In a dental syringe a spring-loaded slider clamps the glass cartridge and retreats to let it in. Use the barrel's rear end face as datum.

Forward of it is the barrel's 9.5 mm bore. The cartridge's rear rim, 6.85 mm inside and up to 9.0 outside, stands 12.5 to 14.5 mm forward. For loading, the slider must clear everything beyond 10 mm forward. Rearward of the datum is a 10.5 mm chamber, closed at 6.3 mm by a stop 10 mm outside and 8 mm inside.

A 3.9 mm rod runs through the middle. On its front end is a 5.2 mm collar with a barbed point; from the collar's rear face to the tip is 7.3 mm. Drawing the rod back must pull the slider along with up to 40 N, and the point must then be covered. A spring, 7.5 mm outside, seats 5.5 mm forward and pushes with up to 33 N.

10,000 a year; steam at 134 °C.

The travel comes first. At rest the face stands 15 mm forward, 0.5 mm beyond the shortest cartridge's rim, so every cartridge is clamped. A 10.2 mm lip, 0.8 mm thick, catches on the barrel's end. It leaves 5.5 mm of travel to the rear stop, which brings the face back to 9.5 mm.

In front is a 6 mm cup, 7.5 mm deep. The collar lands on its floor and pulls the sleeve, and the tip lies 0.2 mm inside the mouth. Behind the floor come a 4.0 mm rod guide, 2 mm long, and an 8 mm pocket for the spring, with a 0.7 mm wall.

The outside is 9.4 mm, 0.1 mm under the bore. With both edges chamfered, the face bears on the glass rim up to 8.7 mm. I turn it from 303 bar, with the outside, cup and guide in one chucking so that they run true.

The part in CadQuery (millimetres):

```python
"""Guide sleeve. Its front face is at z = 0 and z runs rearward; at rest the barrel's rear end face is at z = 15."""

import cadquery as cq

EDGE = 0.2  # edge break
LEAD = 0.35
BORE_D = 9.5
GUIDE_D, GUIDE_L = 4, 2  # the rod's reamed guide
POCKET_D = 8  # the spring's pocket
SLEEVE_D, SLEEVE_L = BORE_D - 0.1, 15
LIP_D, LIP_L = 10.2, 0.8  # caught between the barrel's end and the rear stop
CUP_D, CUP_L = 6, 7.5  # takes the collar and the whole barbed point while a cartridge goes in

end = SLEEVE_L + LIP_L
sleeve = (
    cq.Workplane("XY")
    .circle(SLEEVE_D / 2)
    .extrude(SLEEVE_L)
    .faces(">Z")
    .workplane()
    .circle(LIP_D / 2)
    .extrude(LIP_L)
    .faces("<Z")
    .workplane()
    .hole(CUP_D, CUP_L)
    .faces(">Z")
    .workplane()
    .cboreHole(GUIDE_D, POCKET_D, end - CUP_L - GUIDE_L)
)
sleeve = sleeve.faces("<Z").edges().chamfer(LEAD)
sleeve = sleeve.faces(">Z").edges(cq.selectors.RadiusNthSelector(0)).chamfer(EDGE)

result = sleeve
```
